Ten lamp holders a year, for the outside of an ROV's plastic side panel.

The lamp is a plain cylinder, 37 mm in diameter and 68 long, and weighs 100 g. It points forward, parallel to the panel, with its axis 22.5 mm from the panel's face, which is the datum. The panel has two holes for 4.2 mm tapping screws, 56 mm apart, one on either side of the lamp's axis.

The crew must be able to slide the lamp out and turn it without taking the holder off the panel. It should stay put when it brushes a wall: take 50 N sideways at the lamp's axis. It works in salt water, down to 20 m.

The holder is a slit collar on a foot, in one piece. A single M3 bolt closes the collar, so the lamp slides or turns once that bolt is slack, while the foot stays on the panel.

The collar is 3 mm thick and 22 mm long, about a third of the lamp. Its slit, 1.5 mm wide, faces away from the panel, where a hex key reaches the bolt between two ears. The bolt sits 7 mm beyond the lamp's surface, close enough to pull the collar round it.

The foot is 70 mm long and 6 thick, with 4 mm left under the lamp. It reaches 7 mm past each screw. A 50 N push then tips it about one end and pulls the far screw with 50 x 22.5 / 63 = 18 N, which a tapping screw in plastic holds.

It is printed in PA12, tough enough to flex at the slit and safe in salt water.

The model, in build123d:

```python
"""Lamp clamp."""

import functools
from build123d import *

CLEAR = {2: 2.4, 2.2: 2.6, 2.5: 2.7, 2.9: 3.2, 3: 3.4, 3.5: 4, 4: 4.5, 4.2: 4.5, 5: 5.5, 6: 6.6}
LAMP_D = 37
LAMP_SCREW = 28
LAMP_OFF, LAMP_FOOT, LAMP_EARS, LAMP_BOLT = 22.5, 6, 10, 48  # from the side panel, but for the ears: the width across both
BOTH = (1, -1)


def aim(at, z, x=None):
    """A place whose z axis points along z."""
    return Location(Plane(origin=at, z_dir=z, x_dir=x))


def outline(*points, on=Plane.XY):
    """A polygon; a third number rounds that corner."""
    with BuildSketch(on) as shape:
        Polygon(*[p[:2] for p in points], align=None)
        for x, y, *radius in points:
            if radius:
                fillet(shape.vertices().sort_by_distance((x, y, 0))[0], radius[0])
    return shape.sketch


def symmetric(*half, on=Plane.XY):
    """The outline of which the right half is given."""
    return outline(*half, *[(-p[0], *p[1:]) for p in reversed(half)], on=on)


@functools.cache
def make_lamp_clamp():
    """A slit collar on a foot; the side panel is its XZ plane."""
    foot_up = (Align.CENTER, Align.MIN)
    with BuildPart() as clamp:
        with BuildSketch():
            add(symmetric((LAMP_SCREW + 7, 0), (LAMP_SCREW + 7, LAMP_FOOT, 2)))
            with Locations((0, LAMP_OFF)):
                Circle(LAMP_D / 2 + 3)
                RectangleRounded(LAMP_EARS, LAMP_BOLT + 5 - LAMP_OFF, 1.5, align=foot_up)
                Circle(LAMP_D / 2 + 0.02, mode=Mode.SUBTRACT)
                Rectangle(1.5, LAMP_BOLT, align=foot_up, mode=Mode.SUBTRACT)
        extrude(amount=11, both=True)
        with Locations(*[aim((s * LAMP_SCREW, 0, 0), (0, 1, 0)) for s in BOTH]):
            Hole(CLEAR[4.2] / 2)
        with Locations(aim((0, LAMP_BOLT, 0), (1, 0, 0))):
            Hole(CLEAR[3] / 2)
    return clamp.part


result = make_lamp_clamp()
```
